We need the casting that closes a servo motor's stator at the rear and carries the encoder adapter. Distances count from the stator's rear face, angles from the phase leads, counter-clockwise seen from the rear.

- Stator: 82 mm across. At radius 36.75 mm, four M4 bolts (15° and every 90°) reach 9.2 mm, and two 4 mm dowels (45°, 225°) stand out 5 mm.
- Winding: 9.5 mm high, 10.6 mm over its wire links, out to radius 32 mm. A thermal switch, 5.5 × 13 × 3.5 mm, lies on it at 138°, radius 27.2 mm, and wants 2 mm of air. Its plug needs a 6 mm hole and leaves rearward at 143°, radius 28.5 mm.
- Adapter: 74.5 mm across, seated at 19 mm, with a 47.97 mm spigot 3 mm long. Four M3 screws, radius 28.5 mm, 75° and every 90°, reach 6.5 mm.
- The 44.2 mm rotor enters through here.
- Phase leads: grommet for a 7 mm hole, 6 mm back. Earth: M3 screw at −45°, 6 mm back.

Peak torque 0.9 N m; 6,000 yearly.

The rotor decides the middle: a 48 mm bore passes it with 1.9 mm all round and then centres the adapter's spigot. The outside is 82 mm for 15 mm, then necks down to the adapter's 74.5 mm.

I die cast it in A380, because the inside is all bosses and pockets that a core forms at no extra cost. The faces and the bore are turned, and the holes drilled.

The room is 12 mm deep near the outer wall and steps to 15.5 mm inside a radius of 30.5 mm, over the winding, which leaves a 3.5 mm end wall. Four bosses keep the full 7 mm where the adapter's M3 screws need thread. A pocket at 138° gives the switch its air.

One dowel gets a round hole, 0.03 mm over size. The other gets a slot 1.2 mm longer than wide that points to the axis, so it sets the angle but does not fight the spacing between the dowels. The earth screw has its own boss and a flat, spot-faced pad.

CAD program (FreeCAD, mm):

```python
"""Rear bracket."""

import math
import FreeCAD as App
import Part
from FreeCAD import Vector

STOCK = 0.5  # on machined faces of die castings
DRAFT_IN = 2.5
CAST_R, BOSS_BLEND = 1, 2.2
LEAD_IN, SEAM = 0.5, 0.2  # chamfers on fits, and on the edges where two sections meet
PITCH = {2.5: 0.45, 3: 0.5, 4: 0.7}
DRILL_POINT = 140
BODY_D, ROOM_D = 82, 76
BOLT_CIRCLE_R = 36.75  # tie bolts, dowels and the earth screw's boss
TIE_ANGLE, EAR_ANGLE = 15, 45
DOWEL_D = 4
DOWEL_PLAY = 0.03
DOWEL_HOLE_L, DOWEL_PILOT_D, DOWEL_PILOT_L = 6, 3.8, 7  # drilled, then reamed
DOWEL_SLOT = 1.2  # the rear bracket's second hole is so much longer than wide, and points to the axis
DOWEL_ANGLES = (EAR_ANGLE, EAR_ANGLE + 180)
BOSS_D = 8
GROMMET_HOLE = 7
SWITCH_ANGLE = 138
REAR_L = 19
REAR_BAND = 15
REAR_EDGE = 1.2
NECK_D = 74.5
REAR_ROOM_L, REAR_STEP_D, REAR_STEP_L, OPENING_D = 12, 61, 15.5, 48  # the opening passes the rotor
SWITCH_POCKET, SWITCH_POCKET_R = (9, 19), 28  # leaves 2 mm round the thermal switch
TIE_THREAD_L = 10.5
ADAPTER_SCREW_R, ADAPTER_SCREW_ANGLE, ADAPTER_BOSS_D = 28.5, 75, 6.4
POWER_LEAD_Z, EARTH_ANGLE, EARTH_PAD_D, EARTH_PAD_DEPTH = 6, -45, 7, 0.2
CODER_TURN = 23
WIRE_HOLE_R, WIRE_HOLE_ANGLE = 28.5, 120
PLUG_HOLE_D = 6

Z_AXIS = Vector(0, 0, 1)


def polar(r, angle, z=0):
    return Vector(r * math.cos(math.radians(angle)), r * math.sin(math.radians(angle)), z)


def lean(depth, angle):
    """How far a drafted wall moves over that depth."""
    return depth * math.tan(math.radians(angle))


def quarters(angle):
    return [angle + 90 * k for k in range(4)]


def arc(start, middle, end):
    return Part.Arc(start, middle, end).toShape()


def section(*corners):
    """A solid of revolution about the z axis, from the (r, z) corners of its half section."""
    points = [Vector(r, 0, z) for r, z in corners]
    return Part.Face(Part.makePolygon(points + points[:1])).revolve(Vector(0, 0, 0), Z_AXIS, 360)


def drill_depth(thread, length):
    """The tap drill goes three pitches deeper than the thread."""
    return length + 3 * PITCH[thread]


def blind_hole(d, depth, thread=0, length=0):
    """A drilled hole down from z = 0, with its point, and tapped to that length."""
    if thread:
        mouth = [(thread / 2, 1), (thread / 2, -length), (d / 2, -length)]
    else:
        mouth = [(d / 2, 1)]
    return section((0, 1), *mouth, (d / 2, -depth), (0, -depth - lean(d / 2, 90 - DRILL_POINT / 2)))


def tapped_hole(thread, length):
    return blind_hole(thread - PITCH[thread], drill_depth(thread, length), thread, length)


def front_face(position):
    """A face that looks to the output end, for holes that go in from there."""
    return App.Placement(position, App.Rotation(Vector(1, 0, 0), 180)).toMatrix()


def room_outline(r, z, angles, boss_r, circle_r, blend):
    """A circle with bosses on its wall, blended into it."""
    angles = sorted(angle % 360 for angle in angles)
    blend_r = r - blend  # where the blends have their centres
    swing = math.degrees(math.acos((circle_r**2 + blend_r**2 - (boss_r + blend)**2) / (2 * circle_r * blend_r)))
    edges = []
    for angle, following in zip(angles, angles[1:] + [angles[0] + 360]):
        boss = polar(circle_r, angle, z)
        sides = []
        for turn in (angle - swing, angle + swing):
            centre = polar(blend_r, turn, z)
            outward = polar(1, turn)
            to_boss = (boss - centre) * (1 / (boss_r + blend))
            halfway = outward + to_boss
            halfway.normalize()
            sides.append((centre + outward * blend, centre + halfway * blend, centre + to_boss * blend))
        (wall_1, middle_1, boss_1), (wall_2, middle_2, boss_2) = sides
        edges += [
            arc(wall_1, middle_1, boss_1),
            arc(boss_1, polar(circle_r - boss_r, angle, z), boss_2),
            arc(boss_2, middle_2, wall_2),
            arc(wall_2, polar(r, (angle + following) / 2, z), polar(r, following - swing, z)),
        ]
    return Part.Wire(edges)


def rounded_rectangle(x, width, height, r, z):
    """A rectangle with round corners, centred at x."""
    dx, dy = width / 2 - r, height / 2 - r
    corners = []
    for k, (sx, sy) in enumerate([(1, 1), (-1, 1), (-1, -1), (1, -1)]):
        centre = Vector(x + sx * dx, sy * dy, z)
        corners.append([centre + polar(r, 90 * k + turn) for turn in (0, 45, 90)])
    edges = []
    for corner, following in zip(corners, corners[1:] + corners[:1]):
        edges += [arc(*corner), Part.LineSegment(corner[2], following[0]).toShape()]
    return Part.Wire(edges)


def drafted(mouth, end, z_end, r):
    """A drafted core between two outlines, rounded at its end."""
    core = Part.makeLoft([mouth, end], True, True)
    return core.makeFillet(r, [e for e in core.Edges if abs(e.CenterOfMass.z - z_end) < 1e-4])


def cast_room(d, z, depth, angles, boss_d=BOSS_D, circle_r=BOLT_CIRCLE_R):
    """The room that a die's core leaves: open at z, with bosses on its wall at those angles."""
    draft = lean(depth, DRAFT_IN)
    mouth = room_outline(d / 2, z, angles, boss_d / 2, circle_r, BOSS_BLEND)
    end = room_outline(d / 2 - draft, z + depth, angles, boss_d / 2 + draft, circle_r, BOSS_BLEND - draft)
    return drafted(mouth, end, z + depth, CAST_R)


def switch_pocket():
    width, height = SWITCH_POCKET
    draft = lean(REAR_STEP_L - REAR_ROOM_L, DRAFT_IN)
    mouth = rounded_rectangle(SWITCH_POCKET_R, width, height, 4, REAR_ROOM_L)
    end = rounded_rectangle(SWITCH_POCKET_R, width - 2 * draft, height - 2 * draft, 4 - draft, REAR_STEP_L)
    return drafted(mouth, end, REAR_STEP_L, 0.8).rotated(Vector(0, 0, 0), Z_AXIS, SWITCH_ANGLE)


def dowel_slot():
    half, r = DOWEL_SLOT / 2, (DOWEL_D + DOWEL_PLAY) / 2
    x0, x1 = BOLT_CIRCLE_R - half, BOLT_CIRCLE_R + half
    wire = Part.Wire([
        Part.LineSegment(Vector(x0, -r, 0), Vector(x1, -r, 0)).toShape(),
        arc(Vector(x1, -r, 0), Vector(x1 + r, 0, 0), Vector(x1, r, 0)),
        Part.LineSegment(Vector(x1, r, 0), Vector(x0, r, 0)).toShape(),
        arc(Vector(x0, r, 0), Vector(x0 - r, 0, 0), Vector(x0, -r, 0)),
    ])
    slot = Part.Face(wire).extrude(Vector(0, 0, DOWEL_HOLE_L))
    return slot.rotated(Vector(0, 0, 0), Z_AXIS, DOWEL_ANGLES[1])


REAR_SKIN = [(NECK_D / 2 - SEAM, REAR_L), (NECK_D / 2, REAR_L - SEAM), (NECK_D / 2, REAR_BAND), (BODY_D / 2 - REAR_EDGE, REAR_BAND),
             (BODY_D / 2, REAR_BAND - REAR_EDGE), (BODY_D / 2, SEAM), (BODY_D / 2 - SEAM, 0)]
REAR_BORE = [(OPENING_D / 2 + LEAD_IN, REAR_L), (OPENING_D / 2, REAR_L - LEAD_IN)]

bracket = section(*REAR_SKIN, (OPENING_D / 2, 0), *REAR_BORE[::-1])
bracket = bracket.cut(cast_room(ROOM_D, -STOCK, REAR_ROOM_L + STOCK, [*quarters(TIE_ANGLE), *DOWEL_ANGLES, EARTH_ANGLE]))
bracket = bracket.cut(cast_room(REAR_STEP_D, REAR_ROOM_L, REAR_STEP_L - REAR_ROOM_L, quarters(ADAPTER_SCREW_ANGLE), ADAPTER_BOSS_D, ADAPTER_SCREW_R))
bracket = bracket.cut(switch_pocket())

for angle in quarters(TIE_ANGLE):
    bracket = bracket.cut(tapped_hole(4, TIE_THREAD_L).transformed(front_face(polar(BOLT_CIRCLE_R, angle))))

dowel_hole = blind_hole(DOWEL_PILOT_D, DOWEL_PILOT_L, DOWEL_D + DOWEL_PLAY, DOWEL_HOLE_L)
bracket = bracket.cut(dowel_hole.transformed(front_face(polar(BOLT_CIRCLE_R, DOWEL_ANGLES[0]))))
dowel_pilot = blind_hole(DOWEL_PILOT_D, DOWEL_PILOT_L)
bracket = bracket.cut(dowel_pilot.transformed(front_face(polar(BOLT_CIRCLE_R, DOWEL_ANGLES[1]))))
bracket = bracket.cut(dowel_slot())

for angle in quarters(ADAPTER_SCREW_ANGLE):
    bracket = bracket.cut(Part.makeCylinder(3 / 2, REAR_L + 2, polar(ADAPTER_SCREW_R, angle, -1)))
bracket = bracket.cut(Part.makeCylinder(PLUG_HOLE_D / 2, REAR_L + 2, polar(WIRE_HOLE_R, CODER_TURN + WIRE_HOLE_ANGLE, -1)))

bracket = bracket.cut(Part.makeCylinder(GROMMET_HOLE / 2, 6 + 1, polar(BODY_D / 2 - 6, 0, POWER_LEAD_Z), Vector(1, 0, 0)))

earth_pad = polar(BODY_D / 2 - EARTH_PAD_DEPTH, EARTH_ANGLE, POWER_LEAD_Z)
bracket = bracket.cut(Part.makeCylinder(EARTH_PAD_D / 2, 1, earth_pad, polar(1, EARTH_ANGLE)))
bracket = bracket.cut(Part.makeCylinder(3 / 2, BOSS_D + 1, earth_pad, polar(-1, EARTH_ANGLE)))

result = bracket.removeSplitter()
Part.show(result)
```
